- Job: keep the thin rear body of a survey drone in shape, and carry the aft end of its equipment shelf.
- Datum: body centre plane; heights from the ground; station 365 mm aft of the wing datum.
- Body there: 138 wide outside, 156 to 271 high, widest at 211, a rounded section slightly squarer than an ellipse. It narrows by about 0.12 mm per side for each millimetre aft.
- Its formed plastic wall is nominally 1.3 thick, but comes out 1.1 on the flanks and up to 2.3 at the top and bottom seams, where inner strips 0.9 thick also run.
- Shelf tongue: 40 wide, 3 thick, underside at 196, pushed in from the front; about 5 N in a gust.
- Motor, servo, antenna and stop button leads pass at heights of 208 to 238, up to 32 off centre.
- Outside air enters the rear body ahead of the frame, cools the motor controller on the shelf, and leaves by vents further aft; it brings some damp. Water runs forward along the belly to a drain 195 mm ahead of the frame. 40 a year.

The load is tiny, so what matters is a light, stiff outline that glues well. I laser-cut it from 3 mm birch plywood and varnish it, keeping the glue lands bare.

Because the wall varies, the edge stands 0.6 mm off the nominal inside and is bedded in paste. Four lands, 10 mm long, two on each flank, reach almost to the wall and centre the frame. Top and bottom are cut flat, a further 2.8 mm in, to clear the thick seam and its strips. The body tapers, so I draw the outline for the narrowest section within the 3 mm; the laser cuts a square edge.

The shelf's tongue enters a slot of 40.2 x 3.2. Above it, a window of 86 x 50 with 20 mm corners passes all the leads and the cooling air, and leaves about 6 mm of wood over the slot. Below the slot the frame stays solid. Water from behind must still reach the drain, so the gap under the bottom flat, over 1 mm high above the strip at mid-width, is kept free of paste.

CAD program (FreeCAD, mm):

```python
"""Tail frame."""

import math
import FreeCAD as App
import Part
from FreeCAD import Vector

BODY_WALL = 1.3
PLY = 3  # frames and ribs
BOND = 0.08
PASTE, LAND = 0.6, 10  # the frame's gap for paste, and the width of the lands that centre it on the flanks
SLIP = 0.2  # play of the shelf's tongue, which slides out again
STRIP_ROOM = 2.8
BODY = [(-436, 3, 133, 139, 136), (-433, 15, 124, 153, 138), (-425, 30, 114, 173, 142), (-405, 48, 104, 194, 147),
        (-360, 69, 94, 218, 152), (-280, 89, 90, 242, 161), (-180, 99, 90, 260, 170), (-60, 102, 92, 271, 176),
        (40, 100, 96, 274, 181), (160, 92, 110, 275, 190), (300, 77, 140, 273, 204), (450, 59, 176, 269, 221),
        (600, 42, 208, 266, 237), (720, 31, 219, 267, 243), (795, 27, 218, 272, 245)]
FULL = 2.35  # how square the sections are; 2 is an ellipse
LEAN = math.tan(math.radians(1.5))  # draft of each half from the seam
TAIL_FRAME_Y = 365
SHELF_Z = 196
SHELF_TAB = 40
FAR = 2000


def block(x0, x1, y0, y1, z0, z1):
    return Part.makeBox(x1 - x0, y1 - y0, z1 - z0, Vector(x0, y0, z0))


def blend(rows, count):
    """Rows at even steps, on curves that pass through the given ones and never overshoot them."""
    steps = [math.hypot(b[0] - a[0], max(abs(v - u) for u, v in zip(a[1:], b[1:]))) for a, b in zip(rows, rows[1:])]
    rates = [[(v - u) / h for u, v in zip(a, b)] for a, b, h in zip(rows, rows[1:], steps)]
    slopes = [rates[0], *([2 * p * q / (p + q) if p * q > 0 else 0 for p, q in zip(a, b)] for a, b in zip(rates, rates[1:])), rates[-1]]
    out = []
    for i in range(count):
        s, k = i * sum(steps) / (count - 1), 0
        while k < len(steps) - 1 and s > steps[k]:
            s, k = s - steps[k], k + 1
        t, h = s / steps[k], steps[k]
        out.append([(1 + 2 * t) * (1 - t) ** 2 * a + t * (1 - t) ** 2 * h * p + t * t * (3 - 2 * t) * b + t * t * (t - 1) * h * q
                    for a, b, p, q in zip(rows[k], rows[k + 1], slopes[k], slopes[k + 1])])
    return out


def row_at(rows, x):
    a, b = next(((a, b) for a, b in zip(rows, rows[1:]) if x <= b[0]), rows[-2:])
    return [u + (v - u) * (x - a[0]) / (b[0] - a[0]) for u, v in zip(a, b)]


def inward(rows, wall):
    """The rows of a rounded body, moved in square to its skin."""
    out = []
    for k, (y, half, low, high, mid) in enumerate(rows):
        a, b = rows[max(k - 1, 0)], rows[min(k + 1, len(rows) - 1)]
        slopes = [way * (b[i] - a[i]) / (b[0] - a[0]) for i, way in ((1, 1), (2, -1), (3, 1))]
        mean = sum(slopes) / 3
        aft = wall * mean / math.hypot(1, mean)
        side, under, over = (wall * math.hypot(1, m) - m * aft for m in slopes)
        out.append((y + aft, half - side, low + under, high - over, mid))
    return out


def flank(half, low, high, mid, steps=16):
    """x and z down one side of a section, from spine to belly."""
    turns = [k * math.pi / steps for k in range(steps + 1)]
    rays = [(math.sin(t), math.cos(t), (abs(math.sin(t)) ** FULL + abs(math.cos(t)) ** FULL) ** (-1 / FULL)) for t in turns]
    return [(half * r * s, mid + r * c * ((high - mid if c > 0 else mid - low) - LEAN * half * r * s)) for s, c, r in rays]


def spline(points, start, end):
    """A smooth cubic through points at even parameters, with these very derivatives at its ends."""
    last = len(points) - 1
    shares, parts = [0.0], [start]
    for k in range(1, last):
        share = 1 / (4 - shares[-1])
        parts.append(((points[k + 1] - points[k - 1]) * 3 - parts[-1]) * share)
        shares.append(share)
    slopes = [end]
    for part, share in zip(reversed(parts), reversed(shares)):
        slopes = [part - slopes[0] * share, *slopes]
    poles = [points[0]]
    for k in range(last):
        poles += [points[k] + slopes[k] * (1 / 3), points[k + 1] - slopes[k + 1] * (1 / 3)]
    poles.append(points[-1])
    curve = Part.BSplineCurve()
    curve.buildFromPolesMultsKnots(poles, [4] + [2] * (last - 1) + [4], [float(k) for k in range(last + 1)], False, 3)
    return curve.toShape()


def oval(y, half, low, high, mid):
    """A section of the body, across y."""
    side, pace = flank(half, low, high, mid), half * math.pi / 16
    return Part.Wire([spline([Vector(way * x, y, z) for x, z in side],
                             *(Vector(way * out, 0, -LEAN) * pace for out in (1, -1))) for way in (1, -1)])


def body_rows(inset, count):
    return inward(blend(BODY, count), inset)


UNDER_SKIN, LINING = BODY_WALL + BOND, BODY_WALL + PASTE


def frame_row(y, inset):
    """The narrowest section between y and y + PLY."""
    rows = body_rows(inset, 400)
    a, b = (row_at(rows, at) for at in (y, y + PLY))
    return min(a[1], b[1]), max(a[2], b[2]), min(a[3], b[3]), (a[4] + b[4]) / 2


def frame_plate(y, room, lands=(0.3, 0.7), land=LAND):
    """A frame's plate, from y to y + PLY. Flats leave room for the seam or its strips; lands stand at such shares of its height."""
    bedded, landed = (Part.Face(oval(y, *frame_row(y, inset))).extrude(Vector(0, PLY, 0)) for inset in (LINING, UNDER_SKIN))
    _, low, high, _ = frame_row(y, LINING)
    plate = bedded.common(block(-FAR, FAR, y - 1, y + PLY + 1, low + room, high - room))
    for z in (low + share * (high - low) for share in lands):
        plate = plate.fuse(landed.common(block(-FAR, FAR, y - 1, y + PLY + 1, z - land / 2, z + land / 2)))
    return plate.removeSplitter()


def slot(x, z, w, h):
    """A cutter through the tail frame, centred on x and z."""
    return block(x - w / 2, x + w / 2, TAIL_FRAME_Y - 1, TAIL_FRAME_Y + PLY + 1, z - h / 2, z + h / 2)


frame = frame_plate(TAIL_FRAME_Y, STRIP_ROOM)
frame = frame.cut(slot(0, SHELF_Z + PLY / 2, SHELF_TAB + SLIP, PLY + SLIP))
opening = slot(0, 230, 86, 50)
opening = opening.makeFillet(20, [e for e in opening.Edges if e.BoundBox.YLength > 1])
frame = frame.cut(opening)

result = frame
Part.show(result)
```
